Design the long wall that forms one flank of a transport robot's welded frame. z is from the floor and y from mid-length; the frame ends at y = ±472.

- Below: a 4 mm floor plate, top at z = 34.
- Above: a lift plate, underside at z = 202, with M5 screws 24 mm inboard of your outer face at y = ±45 and ±360.
- Inside: 5 mm cross walls starting at y = -472, -62 and 130, and a 5 mm post at 467.
- Outside: a 15 mm stop plate at y = -80, and 10 mm pivot plates at y = ±275, z = 75, each bringing about 1.1 kN upward up to 100 mm outboard. Their 25 mm bores, four M8 threads on a 56 mm circle and four M5 threads, 15 mm to either side of the bore at z = 156 and 176, are finished after assembly, with tools that run out through your wall.
- Also outside: at both ends a corner panel, held by M4 screws from inside at y = ±450, z = 65.75 and 175.75. At the front end of one flank and the rear end of the other, a lidar bracket on two M5 screws threaded into your wall, 426 mm from mid-length at z = 95 and 140. Its cables pass through a snap-in grommet for a 32 mm hole, 330 mm from mid-length at z = 160.
- At y = 0, z = 100 a 60 mm square gearmotor enters from outside. Its plugs reach 40 mm from its axis, and it later moves 7 mm up and down.

We need 400 a year, half for each flank.

The wall has to locate everything that meets it, so it is 5 mm S235, laser-cut with its slots and larger holes in one pass. One bend makes a top flange that reaches 37 mm inboard. It takes the M5 threads of the lift plate and stiffens the long edge.

Four tabs, 30 mm wide, drop into the floor plate, and slots receive the cross walls, the post and the stop plate, so the frame sets its own places before welding. Every slot and hole is repeated about mid-length. One part turned round then serves both flanks, at the price of a few unused openings.

The motor opening is 100 x 96 mm. That leaves 10 mm beside the plugs, and 11 mm above and below the motor at the ends of its travel. Behind each pivot plate the holes are larger than the finished ones, 28 mm for the bore, 11 mm for the M8 threads and 7 mm for the M5 threads, so boring bar and taps run out freely.

The model, in CadQuery:

```python
"""Side wall."""

import math
import cadquery as cq

SIDES = (1, -1)


def pair(x, y=0):
    return [(x, y), (-x, y)]


def circle_of(d, count, first=45):
    return [(d / 2 * math.cos(a), d / 2 * math.sin(a)) for a in (math.radians(first + k * 360 / count) for k in range(count))]


HALF_L = 475
GROUND = 30
SILL_Z = 212
SEAM = 0.5
PANEL_T = 3
FLOOR_T, WALL_T, WALL_X, FLANGE_X, LIFT_PLATE_T = 4, 5, 182, 145, 10
FLOOR_TOP = GROUND + FLOOR_T
WALL_TOP = SILL_Z - LIFT_PLATE_T
FRAME_Y = HALF_L - PANEL_T
CROSS_WALL_Y = (-62, 130)
WING_SCREWS = [(290, 156), (290, 176)]
TAB_W = 30
TAB_PLAY = 0.2
TAB_Y = (-400, -170, 170, 400)
TAB_Z = (75, 165)
COVER_MID = (GROUND + SILL_Z - SEAM) / 2
COVER_SCREW = 55
COVER_SCREW_Z = (COVER_MID - COVER_SCREW, COVER_MID + COVER_SCREW)
CORNER_SCREW_Y = 450
LIFT_PLATE_SCREWS = [(s * 158, y) for y in (-360, -45, 45, 360) for s in SIDES]
PIVOT_Y = 275
PIVOT_Z = 75
PIVOT_D = 25
PIVOT_BOLTS = circle_of(56, 4)
BUFFER_Y = -80
ROCKER_STOP_T = 15
WHEEL_D = 200
AXLE_Z = WHEEL_D / 2
LIDAR_BRACKET_SCREWS = [(426, 95), (426, 140)]
LIDAR_WAY = (-330, 160)
WALL_HOLE = 32
BEND_R = WALL_T  # inside radius
OUTER_R = BEND_R + WALL_T


def both_ends(points):
    """Places on a side wall, repeated at its other end so that one wall serves left and right."""
    return [(s * y, z) for y, z in points for s in SIDES]


PIVOT_PLATE_TAPS = [spot for y, z in WING_SCREWS for spot in pair(y - PIVOT_Y, z - PIVOT_Z)]

wall = (
    cq.Workplane("XZ")
    .moveTo(0, FLOOR_TOP)
    .lineTo(0, WALL_TOP - OUTER_R)
    .tangentArcPoint((-OUTER_R, WALL_TOP), relative=False)
    .lineTo(FLANGE_X - WALL_X, WALL_TOP)
    .lineTo(FLANGE_X - WALL_X, WALL_TOP - WALL_T)
    .lineTo(-OUTER_R, WALL_TOP - WALL_T)
    .tangentArcPoint((-WALL_T, WALL_TOP - OUTER_R), relative=False)
    .lineTo(-WALL_T, FLOOR_TOP)
    .close()
    .extrude(FRAME_Y, both=True)
)

tabs = (
    cq.Workplane("YZ")
    .pushPoints([(y, GROUND + FLOOR_T / 2) for y in TAB_Y])
    .rect(TAB_W, FLOOR_T)
    .extrude(-WALL_T)
)
window = (
    cq.Workplane("YZ", origin=(0, 0, AXLE_Z))
    .rect(100, 96)
    .extrude(-WALL_T)
    .edges("|X")
    .fillet(15)
)
wall = wall.union(tabs).cut(window)

# openings for tabs
wall = (
    wall.copyWorkplane(cq.Workplane("YZ"))
    .pushPoints([spot for y in (-FRAME_Y, *CROSS_WALL_Y) for z in TAB_Z for spot in pair(y + WALL_T / 2, z)])
    .rect(WALL_T + TAB_PLAY, TAB_W + TAB_PLAY)
    .cutBlind(-WALL_T)
    .pushPoints([spot for z in TAB_Z for spot in pair(BUFFER_Y, z)])
    .rect(ROCKER_STOP_T + TAB_PLAY, TAB_W + TAB_PLAY)
    .cutBlind(-WALL_T)
)

for places, d in (
    ([(PIVOT_Y, PIVOT_Z)], PIVOT_D + 3),  # run-outs for the tools that finish the pivot plates
    ([(PIVOT_Y + y, PIVOT_Z + z) for y, z in PIVOT_BOLTS], 11),
    ([(PIVOT_Y + y, PIVOT_Z + z) for y, z in PIVOT_PLATE_TAPS], 7),
    (LIDAR_BRACKET_SCREWS, 5),
    ([(CORNER_SCREW_Y, z) for z in COVER_SCREW_Z], 5.5),
    ([LIDAR_WAY], WALL_HOLE),
):
    wall = wall.pushPoints(both_ends(places)).circle(d / 2).cutBlind(-WALL_T)

result = (
    wall.copyWorkplane(cq.Workplane("XY", origin=(0, 0, WALL_TOP)))
    .pushPoints([(x - WALL_X, y) for x, y in LIFT_PLATE_SCREWS[::2]])
    .circle(5 / 2)
    .cutBlind(-WALL_T)
)
```
